This plate is half of the palm of a small parallel gripper: two identical plates lie face to face and fill 5 mm between the links above and below. Measured forward from the line of the two M3 mounting bolts, which sit 6.5 mm either side of the centre line, the crank pivots are at 34 mm and ±14.375 mm, and the guide pivots at 55.5 mm and ±5 mm. Each pivot is a brass sleeve of 4.03 mm that must hold the pair together. A drive pinion of 16 mm tip diameter reaches into the palm at 13.7 mm, 8.5 mm to the right, and is fitted from above. The jaws lift 0.15 kg and may take a 15 N side knock. The arm's motor carries the palm, so weight counts. Make 40 a year.

Two plates of 2.5 mm 5052-H32 make up the 5 mm. The laser cuts the outline and windows. The four pivot holes are then reamed to 4.0 mm, because the 4.03 mm sleeves are pressed in and are what holds the pair together; a raw laser edge would not give that fit.

The pinion gets an 18 mm eye, 1 mm clear all round, so it can be dropped in through the palm after the servo is in place.

The outline is 44 mm across at the cranks and the pinion. It narrows to 21 mm at the rear edge and 16 mm at the front edge, where nothing needs the width.

Windows take out metal between the holes. They leave a 4 mm web across the palm at the crank pivots, and stay at least 4 mm from the pinion's eye and 2.8 mm from each pivot hole. Between the eye and the plate's outer edge 2.4 mm of metal remains. The windows' corners are rounded to 1.4 mm.

The model, in FreeCAD:

```python
"""Palm plate; two of them are laminated. x runs forward and y to the left.
The origin is on the centre line, 65 mm behind the line of the mounting bolts."""

import FreeCAD as App
import Part
from FreeCAD import Vector
from math import sqrt

M3_CLEAR = 3.4
PLATE_T = 2.5
MODULE = 1.25
CRANK_TEETH = 23
CRANK_AT, GUIDE_AT = (99, MODULE * CRANK_TEETH / 2), (120.5, 5)
EYE_R = 4
PIVOT_HOLE = 4
PINION_Y, PINION_CENTRES = -8.5, 21.1
PINION_X = CRANK_AT[0] - sqrt(PINION_CENTRES**2 - (CRANK_AT[1] + PINION_Y) ** 2)
PALM_OUTLINE = [(61.2, 10.5), (78.5, 22), (109.5, 22), (125.5, 8)]
PALM_EYE, PALM_WEB = 18, 4
FOOT_BOLTS = [(65, -6.5), (65, 6.5)]


def polygon(points):
    """A flat face through the points, at z = 0."""
    corners = [Vector(a, b, 0) for a, b in points]
    return Part.Face(Part.makePolygon(corners + corners[:1]))


def disc(place, r):
    """A round flat face, at z = 0."""
    return Part.Face(Part.Wire(Part.makeCircle(r, Vector(*place, 0))))


def bore(shape, places, d):
    """Cuts round holes down the z axis of each place, through all."""
    return shape.cut([Part.makeCylinder(d / 2, PLATE_T + 2, Vector(*place, -1)) for place in places])


PALM_PIVOTS = [(x, s * y) for x, y in (CRANK_AT, GUIDE_AT) for s in (-1, 1)]

x = CRANK_AT[0]

# One window on each side of the web
rear = polygon([(73, 1), (x - PALM_WEB / 2, -16), (x - PALM_WEB / 2, 13.5), (73, 13.5)])
web_x = x + PALM_WEB / 2
arc = Part.Arc(Vector(web_x, -13.5, 0), Vector(web_x + 13.5, 0, 0), Vector(web_x, 13.5, 0))
chord = Part.LineSegment(Vector(web_x, 13.5, 0), Vector(web_x, -13.5, 0))
front = Part.Face(Part.Wire([arc.toShape(), chord.toShape()]))

# Material kept around the pinion and the pivots
pinion_eye = disc((PINION_X, PINION_Y), PALM_EYE / 2 + PALM_WEB)
# The circle's start point is turned away from the window
pinion_eye.rotate(Vector(PINION_X, PINION_Y, 0), Vector(0, 0, 1), 180)
eyes = [pinion_eye] + [disc(place, EYE_R + 0.8) for place in PALM_PIVOTS]

windows = []
for window in (rear, front):
    face = window.cut(eyes).Faces[0]
    # In and out again rounds the corners
    face = face.makeOffset2D(-1.4).Faces[0]
    face = face.makeOffset2D(1.4).Faces[0]
    windows.append(face.extrude(Vector(0, 0, PLATE_T)))

outline = polygon([(a, -b) for a, b in PALM_OUTLINE] + PALM_OUTLINE[::-1])
p = outline.extrude(Vector(0, 0, PLATE_T))
p = p.makeFillet(2, [e for e in p.Edges if e.BoundBox.ZLength > PLATE_T / 2])
p = p.cut(windows)
p = bore(p, [(PINION_X, PINION_Y)], PALM_EYE)
p = bore(p, PALM_PIVOTS, PIVOT_HOLE)
p = bore(p, FOOT_BOLTS, M3_CLEAR)

result = p.removeSplitter()
Part.show(result)
```
